This part turns with a pan servo and carries a camera that tilts within it, 45 degrees each way on both axes. The two axes cross at the datum: the pan servo's horn has its top face 36 mm below, with M2 threads 10 and 16 mm to the right; on the right the tilt servo's ears offer an inner face 35.5 mm out, its 13 mm wide body reaches from 7 mm below to 22 mm above the tilt axis, and its M2 ear screws are 11 mm below and 26 mm above. On the left a flanged bush with an 8 mm spigot needs a face 24 mm out. The camera sweeps a radius of 26 mm about the tilt axis; the load is under 0.2 kg and a servo stall of 0.34 N m. The mount is dry behind a dome; 30 a year.

Both ends of the tilt axis must stay in line, so base and arms are one piece: a U of 2 mm aluminium sheet, laser-cut and bent twice. The bush's hole and the servo's threads are left out of the laser cutting, since a reamer or a tap follows the hole it finds. They are drilled, then reamed or tapped, in one clamping after bending, so errors in the bends do not shift the axis.

The base lies on the pan horn, with two 2.4 mm holes for its screws. Its upper face is 34 mm below the tilt axis, which clears the camera's sweep by 8 mm.

The strip is 22 mm wide. That leaves 4.2 mm of sheet on each side of the 13.6 mm window through which the tilt servo enters. At stall the ear screws, 37 mm apart, see 9 N each, so M2 threads in the sheet will do. The right arm rises to 31 mm for the upper ear screw. The left one stops at 7.5 mm, which still leaves 3.5 mm above the bush.

The model, in FreeCAD:

```python
"""Yoke."""

import FreeCAD as App
import Part
from FreeCAD import Vector

SHEET_T = 2
CARRIER_HALF = 22
YOKE_W, YOKE_BASE, YOKE_PIVOT_Y, YOKE_PIVOT_TOP, YOKE_SERVO_TOP = 22, -36, -24, 7.5, 31
SERVO_CASE = (-7, 22)
SERVO_W = 13
SERVO_FLANGE = 13.5
SERVO_SCREWS = (-11, 26)
HORN_SCREWS = (10, 16)
BUSH_R = 4


def in_sheet(d, place, way):
    return Part.makeCylinder(d / 2, SHEET_T + 2, place - way, way)


def servo_window(servo):
    length, width, depth = SERVO_CASE[1] - SERVO_CASE[0] + 0.6, SERVO_W + 0.6, SHEET_T + 1
    return Part.makeBox(width, depth, length, Vector(-width / 2, servo - SHEET_T / 2 - depth / 2, (sum(SERVO_CASE) - length) / 2))


pivot, servo = YOKE_PIVOT_Y - SHEET_T, CARRIER_HALF + SERVO_FLANGE

YOKE_HOLES = [in_sheet(2, Vector(0, servo, z), Vector(0, -1, 0)) for z in SERVO_SCREWS]
YOKE_HOLES += [in_sheet(2 * BUSH_R, Vector(0, pivot, 0), Vector(0, 1, 0))]
YOKE_HOLES += [in_sheet(2.4, Vector(0, y, YOKE_BASE + SHEET_T), Vector(0, 0, -1)) for y in HORN_SCREWS]

section = [
    (pivot, YOKE_PIVOT_TOP),
    (pivot, YOKE_BASE),
    (servo, YOKE_BASE),
    (servo, YOKE_SERVO_TOP),
    (servo - SHEET_T, YOKE_SERVO_TOP),
    (servo - SHEET_T, YOKE_BASE + SHEET_T),
    (pivot + SHEET_T, YOKE_BASE + SHEET_T),
    (pivot + SHEET_T, YOKE_PIVOT_TOP),
]
points = [Vector(-YOKE_W / 2, y, z) for y, z in section]
yoke = Part.Face(Part.makePolygon(points + points[:1])).extrude(Vector(YOKE_W, 0, 0))

# bends, with an inside radius of one thickness
for z, radius in ((YOKE_BASE, 2 * SHEET_T), (YOKE_BASE + SHEET_T, SHEET_T)):
    bends = [e for e in yoke.Edges
             if abs(e.CenterOfMass.x) < 1e-4 and abs(e.CenterOfMass.z - z) < 1e-4]
    yoke = yoke.makeFillet(radius, bends)

# top corners of both arms
corners = [e for e in yoke.Edges
           if abs(abs(e.CenterOfMass.x) - YOKE_W / 2) < 1e-4
           and min(abs(e.CenterOfMass.z - top) for top in (YOKE_PIVOT_TOP, YOKE_SERVO_TOP)) < 1e-4]
yoke = yoke.makeFillet(5, corners)

yoke = yoke.cut([servo_window(servo)] + YOKE_HOLES)

result = yoke
Part.show(result)
```
